A treatment chair's lift hangs on two upright steel plates, each standing on a base rail. This part goes between plate and rail.

- Rail: 40 × 40 × 3 mm tube in S235, outer corner radius 6.
- Upright plate: 6 mm thick, lower edge 150 mm long, running along the rail, its middle 5.5 mm inboard of the rail's middle.
- Load: up to 650 N m in the upright plate's own plane, reversing little, as the lift works.
- Room: the base cover's opening ends 6 mm ahead of the upright plate's front end and 22 mm outboard of the rail's middle.
- All three are joined for good.
- 400 a year.

The moment peaks at the ends of the 150 mm edge with 6 × 650,000 / 150² = 173 N/mm. Set straight on the rail, that line load would bend a 3 mm wall spanning 34 mm to at least 490 MPa, even with its edges held stiffly, and that is twice what S235 stands. So the part has to carry the load sideways to the rail's side walls.

An 8 mm plate does it: as a 34 mm beam loaded in the middle it sees about 140 MPa, comfortable in S355. I make it 34 mm wide, which leaves 3 mm of rail on each side, over the corner radius, for a weld that runs into the side wall. It is 163 mm long, 8 beyond the upright plate behind and 5 in front, so the welds can run round the plate's ends and the foot still clears the cover by 1 mm. It is a plain laser-cut rectangle with 2 mm corners, welded and powder coated with the base.

The part in build123d (millimetres):

```python
"""Tower foot. The rail's middle lies on x = 0 and its top on z = 0; y runs forward from the base's rear end, and the upright plate (the tower plate) stands from y = 660 to 810."""

import math
from build123d import *

TAB = 8
TOWER_FOOT = (34, (652, 815))  # a thick plate that takes a tower plate's load out to the rail's side walls: width, ends
Z = Vector(0, 0, 1)


def belt(*wheels):
    """The outline of a belt laid anticlockwise round (x, y, radius): 0 is a corner, a negative radius a hollow."""
    wheels = [(Vector(w[0], w[1]), w[2] if len(w) > 2 else 0) for w in wheels]
    normals = []
    for (a, ra), (b, rb) in zip(wheels, wheels[1:] + wheels[:1]):
        normals.append(math.atan2((b - a).Y, (b - a).X) - math.acos((ra - rb) / (b - a).length))
    edges = []
    for k, (centre, r) in enumerate(wheels):
        on = lambda angle, c=centre, radius=r: c + Vector(math.cos(angle), math.sin(angle)) * radius
        if r:
            sweep_angle = (normals[k] - normals[k - 1]) % math.tau - math.tau * (r < 0)
            edges.append(Edge.make_three_point_arc(on(normals[k - 1]), on(normals[k - 1] + sweep_angle / 2), on(normals[k])))
        edges.append(Edge.make_line(on(normals[k]), on(normals[k], *wheels[(k + 1) % len(wheels)])))
    return Face(Wire(edges))


def panel(x, y, r=2):
    x, y = [v if isinstance(v, tuple) else (-v, v) for v in (x, y)]
    return belt((x[0] + r, y[0] + r, r), (x[1] - r, y[0] + r, r), (x[1] - r, y[1] - r, r), (x[0] + r, y[1] - r, r))


outline = panel(TOWER_FOOT[0] / 2, TOWER_FOOT[1])
thickness = TAB
holes = ()

with BuildPart() as flat:
    with BuildSketch():
        add(outline)
        for x, y, d in holes:
            with Locations((x, y)):
                Circle(d / 2, mode=Mode.SUBTRACT)
    extrude(amount=thickness, dir=Z)

result = flat.part
```
